Two batteries stand one behind the other in the middle of a robot's hull, and something has to keep their feet from sliding sideways. Please design it.

Each battery is 195 mm across the hull and 130 mm along it at the top, and 191 mm across at the foot, but replacements may be 197 mm across all the way down. Their bottom edges are rounded by 4 mm. Together they weigh 21.2 kg, and a side blow can reach 3 g.

They stand on a flat floor of 3.2 mm 5052 aluminium, between two upright bulkheads 270 mm apart that stop them fore and aft. A bar holds them down from above. Cables run along both sides, and their holes in the bulkheads begin 110 mm from the centre line. The batteries are lowered in from above. We build 12 robots a year.

Only sideways restraint is missing, so a plain channel is enough: a base with two upturned lips and open ends, which the bulkheads close.

It is laser cut from 3.2 mm 5052 and bent twice, and it is welded to the floor. The inside is 198 mm wide, which takes a straight-sided battery of 197 mm and leaves 3.5 mm a side at a 191 mm foot. Outside it measures 204.4 mm, so the lips end 102.2 mm from the centre line, clear of the cable holes at 110 mm. The length of 269.6 mm leaves 0.2 mm at each bulkhead.

The lips are 30 mm high. If both batteries push at the very top of one lip, 624 N × 28.4 mm = 17.7 N m bends a section of 460 mm³, which gives 39 MPa. The inside bend radius of 4 mm matches the batteries' rounded edges. The lips' corners are rounded by 3 mm, so that they don't cut cases or hands.

CAD program (CadQuery, mm):

```python
"""Battery tray."""

import cadquery as cq

SHEET = 3.2
SHEET_BEND = 4
WELD_GAP = 0.2
EDGE_R = 3
BATTERY = (195, 130, 165)  # BCI U1 case; the bay takes them to 197 x 132, and from 155 to 170 high
RIB_Y = 135
TRAY_PLAY, TRAY_LIP = 1.5, 30


def channel(width, lip, length):
    inside = (
        cq.Workplane("XY", origin=(0, 0, SHEET))
        .box(width - 2 * SHEET, length, lip, centered=(True, True, False))
        .edges("|Y and <Z")
        .fillet(SHEET_BEND)
    )
    return (
        cq.Workplane("XY")
        .box(width, length, lip, centered=(True, True, False))
        .edges("|Y and <Z")
        .fillet(SHEET_BEND + SHEET)
        .cut(inside)
        .edges("|X and >Z")
        .fillet(EDGE_R)
    )


result = channel(BATTERY[0] + 2 * (TRAY_PLAY + SHEET), TRAY_LIP, 2 * (RIB_Y - WELD_GAP))
```
